Two legs of a crawling toy are hinged at the top, and a rod on each side opens and closes them between roughly 60 and 90 degrees. Measured from the hinge, the motor's shaft lies 58 mm down the front leg and carries a crank pin at 10 mm radius; a 2 mm cross shaft lies 42.5 mm down the rear leg and 5 mm to its inner side. The crank pin is a paper fastener with a flat shank of 2 x 0.8 mm, and its head leaves 2.8 mm beside the crank disc for the rod and its running play. A hand on the toy puts up to 22 N of pull in each rod. The yearly number is 40,000, and the rods run dry, indoors.

The distance between the holes sets the swing. At 57.5 mm the legs move between 60.4 and 89.3 degrees, which is the range asked for.

Plywood of 2.5 mm leaves 0.3 mm of side play under the fastener's head. The rod is a plain slot shape, 7.5 mm wide and 65 mm long, and is laser-cut.

Both holes are 2.5 mm. The shank is 2.15 mm across its corners and the shaft 2 mm, so each turns freely in the bare wood without a bush. Beside a hole, 5 mm of width remains: 22 N over 5 x 2.5 mm is under 2 MPa. The same 2.5 mm of wood lies beyond each hole, against tearing out at the end. With equal holes the rod has no wrong way round, which helps a child.

CAD program (FreeCAD, mm):

```python
"""Rod."""

import FreeCAD as App
import Part
from FreeCAD import Vector

PLY = 2.5
PIVOT_HOLE = 2.5
ROD_L = 57.5
ROD_W = 7.5

r = ROD_W / 2
z = -PLY / 2

outline = Part.Wire([
    Part.LineSegment(Vector(0, -r, z), Vector(ROD_L, -r, z)).toShape(),
    Part.Arc(Vector(ROD_L, -r, z), Vector(ROD_L + r, 0, z), Vector(ROD_L, r, z)).toShape(),
    Part.LineSegment(Vector(ROD_L, r, z), Vector(0, r, z)).toShape(),
    Part.Arc(Vector(0, r, z), Vector(-r, 0, z), Vector(0, -r, z)).toShape(),
])
rod = Part.Face(outline).extrude(Vector(0, 0, PLY))

for x in (0, ROD_L):
    rod = rod.cut(Part.makeCylinder(PIVOT_HOLE / 2, PLY, Vector(x, 0, z)))

result = rod
Part.show(result)
```
